A ball valve seals its 8 mm ball with a PTFE block, and where gas passes through that block the soft lip needs a hard backing that doesn't touch the ball. The backing sits in a 5.8 mm round window whose floor is 3.85 mm from the valve's axis; a 3.8 mm hole in the floor opens onto the ball, which is centred on that axis. Behind is the wall of an 11 mm bore with a 4.6 mm port on the window's centre line, and gas must pass at the full 3.2 mm of the ball's bore. The PTFE presses with up to 50 MPa when hot, the gas is clean and dry, and 10,000 pieces are needed a year.

With 10,000 a year and curved faces front and back, pressing and sintering stainless powder beats machining: the punches form both curves, and everything lies along one pressing axis.

The outside is 5.89 mm, a light press in the window. The bore is 3.2 mm, which leaves a wall of about 1.3 mm. The back is a cylinder of 5.47 mm radius, so it lies against the bore's wall with 0.03 mm to spare and cannot turn in its window.

In front, a short spigot fills the lip's 3.8 mm hole, with 8° of draft for the punch. Its end is dished to a 4.1 mm radius, 0.1 mm off the ball: close enough to stop the PTFE creeping inward, yet clear of the polished surface. The PTFE pushes the ring outward with about 50 × 16 = 800 N, which the rim round the port carries at some 75 MPa.

The part in CadQuery (millimetres):

```python
"""Support ring."""

from math import radians, sqrt, tan
import cadquery as cq

CAVITY_D = 11
ORIFICE = 3.2
BALL_D = 8
WINDOW_D = 5.8
WINDOW_FLOOR = 3.85
LIP_HOLE = 3.8
BALL_GAP, SPIGOT_DRAFT = 0.1, 8  # the ring follows the ball this closely
GRIP = 0.09
PLAY = 0.06


def make_side_disc(hole):
    """A plug for a window, with a hole through it. Z counts outward from the window's floor, so the valve's axis is at -3.85. Its back matches the cavity's wall; its spigot fills the lip's hole and cups the ball."""
    rim, spigot, bore = (WINDOW_D + GRIP) / 2, LIP_HOLE / 2, hole / 2
    cup = BALL_D / 2 + BALL_GAP

    def cup_point(r):
        """The point of the cup at radius r."""
        return (r, sqrt(cup**2 - r**2) - WINDOW_FLOOR)

    # the spigot's drafted side meets the cup at height z
    slope = tan(radians(SPIGOT_DRAFT))
    a = 1 + slope**2
    b = spigot * slope + WINDOW_FLOOR
    c = spigot**2 + WINDOW_FLOOR**2 - cup**2
    z = (-b + sqrt(b**2 - a * c)) / a
    tip = spigot + z * slope

    cavity = (
        cq.Workplane("XZ", origin=(0, CAVITY_D / 2, -WINDOW_FLOOR))
        .circle((CAVITY_D - PLAY) / 2)
        .extrude(CAVITY_D)
    )
    return (
        cq.Workplane("XZ")
        .moveTo(*cup_point(bore))
        .threePointArc(cup_point((bore + tip) / 2), (tip, z))
        .lineTo(spigot, 0)
        .lineTo(rim, 0)
        .lineTo(rim, CAVITY_D)
        .lineTo(bore, CAVITY_D)
        .close()
        .revolve(360, (0, 0, 0), (0, 1, 0))
        .intersect(cavity)
    )


ring = make_side_disc(ORIFICE)

result = ring
```
